- Carries a robot vacuum's drive wheel and takes torque from its last gear. 400,000 a year.
- Datum: z = 0 at the end of the tail bush that faces away from the wheel, in mm.
- Tail bush: bore 3, z = 0 to 4. The case floor is at z = −1.
- Retaining clip: DIN 6799 size 2.3, 0.6 thick, its upper face at z = 5.9.
- Gear: nylon, z = 5.9 to 18.5; its square bore is 3.02 over the upper 7.5 and opens to 3.13 at the bottom; it goes on from the tail and stops at the top.
- Main bush: bore 4, z = 22 to 26. Loose washers, bore 4.3 and 0.8 thick, lie above and below it; the upper one needs a thrust face at z = 27, the lower one runs between the gear and a face of the case at z = 19.5.
- Wheel hub: brass insert moulded into plastic, bore 4, z = 28.2 to 36.2. It must stop at z = 28.2 and must not be stretched much.
- Loads: 24 N across at z = 27.2; 60 N from the gear teeth at z = 15.7; 0.63 N m.
- Damp floors, hair.

Seven neighbours in a row need a stepped shaft with a square and a flange. Stainless 304 stands the damp. At 400,000 a year it is cold headed from wire, which forms square and flange without cutting; the knurl is rolled, the clip groove cut and both journals ground.

The journals are 2.96 and 3.96 mm, so 0.04 mm loose in their bushes. The square is 3.1 mm, tight in the gear, and ends at a shoulder that stops it. The 6.6 mm flange is 1.2 mm thick: one face takes the washer's thrust, the other stops the insert, so press force doesn't set the end play.

A plain 4.1 mm head would swell the insert and strain the plastic round it. The head is 3.95 mm, with knurl crests at 4.1 mm over the middle 6 mm, so only the crests bite. The plain ends guide it in.

Torsion is highest in the square: 4.8 × 630 N mm / (3.1 mm)³, about 100 MPa.

The part in FreeCAD (millimetres):

```python
"""Axle. Stands on its tail: tail journal, clip groove, square, main journal, flange, knurled head.
z = 0 is the tail's end, 0.4 below the brief's datum; heights in the constants count from the case's outer face, 2.8 below that datum.
The output gear goes home against the square's shoulder as the press lands on the square's end, so the clip always enters."""

import FreeCAD as App
import Part
from FreeCAD import Vector

FLOOR = 1.8
STAGES = [(0.5, 12, 37, 3, 0.1), (0.5, 13, 39, 3, 0.13), (0.6, 13, 35, 4, 0.1), (0.8, 12, 28, 6, 0.13)]
FLOOR_GAP, PLANE_GAP, END_PLAY = 0.7, 1, 0.2  # end play at each face: overlapping wheels stay 0.6 apart
HUB_STEP = 0.2
PLANE_Z = [FLOOR + FLOOR_GAP + PLANE_GAP * k + sum(stage[3] for stage in STAGES[:k]) for k in range(4)]  # each wheel's underside
GEAR_HEAD = [PLANE_Z[k] + STAGES[k][3] + 2 * END_PLAY + HUB_STEP for k in range(1, 4)]
OUTPUT_HUB_Z = 8.7
HOOD_Z = GEAR_HEAD[2] + END_PLAY
TYRE_W = 16
TYRE_Z = 22
DISC_CROWN = 1
INSERT_L = 8
WHEEL_TOP = TYRE_Z + TYRE_W + DISC_CROWN
INSERT_Z = WHEEL_TOP - INSERT_L
AXLE_D, TAIL_D, JOURNAL_PLAY = 4, 3, 0.04
KNURL_D, KNURL_PITCH, KNURL_LAND = 4.1, 0.3, 1  # straight knurl, over its crests, with a plain land at each end
KNURL_BLANK = KNURL_D - KNURL_PITCH / 2  # before rolling (DIN 82): only the crests bite, so the insert does not swell in the wheel's hub
AXLE_SQUARE = 3.1
AXLE_Z, AXLE_CHAMFER = 2.4, 0.3
FLANGE_D, FLANGE_T = 6.6, 1.2  # the hub insert is pressed home against it
FLANGE_Z = INSERT_Z - FLANGE_T
CLIP_GROOVE = 2.3
CLIP_GROOVE_W = 0.65
WASHER_T = 0.8
OUTPUT_HUB_TOP = HOOD_Z - WASHER_T - END_PLAY


def turned(points):
    """Revolves a section (r, z) about the upright axis."""
    outline = Part.makePolygon([Vector(r, 0, z) for r, z in points + points[:1]])
    return Part.Face(outline).revolve(Vector(0, 0, 0), Vector(0, 0, 1), 360)


gear_from, gear_to, flange, head, length = (z - AXLE_Z for z in (OUTPUT_HUB_Z, OUTPUT_HUB_TOP, FLANGE_Z, INSERT_Z, WHEEL_TOP))
tail, journal, groove = (TAIL_D - JOURNAL_PLAY) / 2, (AXLE_D - JOURNAL_PLAY) / 2, gear_from - CLIP_GROOVE_W
axle = turned([(0, 0), (tail - AXLE_CHAMFER, 0), (tail, AXLE_CHAMFER), (tail, groove),
               (CLIP_GROOVE / 2, groove), (CLIP_GROOVE / 2, gear_from),
               (journal - AXLE_CHAMFER, gear_from), (journal, gear_from + AXLE_CHAMFER), (journal, flange),
               (FLANGE_D / 2, flange), (FLANGE_D / 2, head), (KNURL_BLANK / 2, head),
               # the knurl is drawn as a plain band
               (KNURL_BLANK / 2, head + KNURL_LAND), (KNURL_D / 2, head + KNURL_LAND),
               (KNURL_D / 2, length - KNURL_LAND), (KNURL_BLANK / 2, length - KNURL_LAND),
               (KNURL_BLANK / 2, length - AXLE_CHAMFER), (KNURL_BLANK / 2 - AXLE_CHAMFER, length), (0, length)])
rims = [e for e in axle.Edges if isinstance(e.Curve, Part.Circle) and abs(e.Curve.Radius - FLANGE_D / 2) < 1e-4]
axle = axle.makeFillet(AXLE_CHAMFER, rims)

square = Part.makeBox(AXLE_SQUARE, AXLE_SQUARE, gear_to - gear_from, Vector(-AXLE_SQUARE / 2, -AXLE_SQUARE / 2, gear_from))
around = Part.makeCylinder(AXLE_D, gear_to - gear_from, Vector(0, 0, gear_from)).cut(square)

result = axle.cut(around).removeSplitter()
Part.show(result)
```
